Eight posts hold a foam float down on the plastic deck of a small underwater vehicle, in fresh and sea water; that makes 480 a year. Taking the deck's top as zero, the deck is 12 mm thick HDPE with a rounded slot of 24.2 x 14.2 mm for each post, and the float has a 17 mm hole, widened to 30 mm over its lowest 5 mm, with a seat at 76 mm for an M8 screw's washer or plastic cap. A second M8 screw comes from below, through a washer or a metal bar lying against the deck's underside; the float pulls up with 200 N in all, is taken off often from above, and neither foam nor HDPE may carry a screw's preload.

Each post carries only 200 / 8 = 25 N, so strength doesn't decide its shape; the screws do. Foam crushes and HDPE creeps under a tight screw, so the post must be a metal column between the two.

It is turned from aluminium bar to 16 mm across, and ends level with the washer's seat at 76 mm. The upper screw therefore clamps the washer or cap onto metal. A foot 28 mm across and 4 mm thick rests on the deck, inside the float's recess.

Below the foot, a milled key of 24 x 14 mm passes through the slot. It is exactly as long as the deck is thick, so the lower screw also tightens against metal. The key stops the post from turning when the float's screw is undone from above, and the post stays in the deck. Both ends are tapped M8, 22 mm deep.

The model, in build123d:

```python
"""Float post."""

from collections import namedtuple
from build123d import *

UP = (0, 0, 1)
DOWN = (0, 0, -1)
PITCH = {3: 0.5, 4: 0.7, 5: 0.8, 6: 1, 8: 1.25, 10: 1.5}  # ISO metric coarse
LEAD_IN = 0.5
Holes = namedtuple("Holes", "kind d depth way spots sink pitch", defaults=(0, 0))
DECK_Z = 288
DECK_T = 12
DECK_TOP = DECK_Z + DECK_T
FLOAT_T = 92
FLOAT_TOP = DECK_TOP + FLOAT_T
RECESS_FLOOR = 376
POST_D = 16
TOW_POST_D = 20
POST_TAP = 22
POST_FOOT_D = 28
POST_FOOT_T = 4
KEY_L = 24
KEY_W = 14
KEY_R = 4


def shaft(d, z0, z1, ends=(LEAD_IN, LEAD_IN)):
    """A diameter from z0 up to z1, with a chamfer at each end that is given one; negative chamfers open a bore."""
    low, high = ends
    return [*([(d - 2 * low, z0)] if low else []), (d, z0 + abs(low)), (d, z1 - abs(high)), *([(d - 2 * high, z1)] if high else [])]


FLOAT_POST_OUT, TOW_POST_OUT = ([*shaft(POST_FOOT_D, 0, POST_FOOT_T, (0, LEAD_IN)), *shaft(d, POST_FOOT_T, top - DECK_TOP, (0, 1))] for d, top in ((POST_D, RECESS_FLOOR), (TOW_POST_D, FLOAT_TOP)))
HANGING = (Align.CENTER, Align.CENTER, Align.MAX)


def core(h):
    """Diameter and depth of the drill that goes before a tap or a blind reamer."""
    pitch = h.pitch or PITCH.get(h.d, 0)
    if h.kind.startswith("ream"):
        return round((h.d - 0.17) * 20) / 20, h.depth + 1
    return round(h.d - pitch + 0.001, 1), h.depth + 2 * pitch


def cut_holes(table):
    for h in table:
        with Locations(*[Plane(at, z_dir=-Vector(h.way)) for at in h.spots]):
            if h.sink:
                CounterSinkHole(h.d / 2, h.sink / 2, h.depth, 90)
            else:
                Cylinder(h.d / 2, h.depth, align=HANGING, mode=Mode.SUBTRACT)
            if h.kind in ("tap", "ream blind"):
                Cylinder(core(h)[0] / 2, core(h)[1], align=HANGING, mode=Mode.SUBTRACT)


def half_section(outside, inside=()):
    """What is revolved for a turned piece; a bore that starts above the lower end is blind."""
    low, high = outside[0][1], outside[-1][1]
    way_back = list(inside[::-1]) or [(0, high)]
    if way_back[-1][1] > low:
        way_back += [(0, way_back[-1][1]), (0, low)][way_back[-1][0] == 0:]
    with BuildSketch(Plane.XZ) as sketch:
        Polygon(*[(d / 2, z) for d, z in [*outside, *way_back]], align=None)
    return sketch.sketch


def key_outline(play=0):
    with BuildSketch() as sketch:
        RectangleRounded(KEY_L + play, KEY_W + play, KEY_R + play / 2)
    return sketch.sketch


def post_holes(outside):
    return [Holes("tap", 8, POST_TAP, UP, [(0, 0, -DECK_T)]), Holes("tap", 8, POST_TAP, DOWN, [(0, 0, outside[-1][1])])]


outside = FLOAT_POST_OUT

with BuildPart() as post:
    revolve(half_section(outside), Axis.Z)
    extrude(key_outline(), DECK_T, DOWN)
    chamfer(post.edges().group_by(Axis.Z)[0], LEAD_IN)
    cut_holes(post_holes(outside))

result = post.part
```
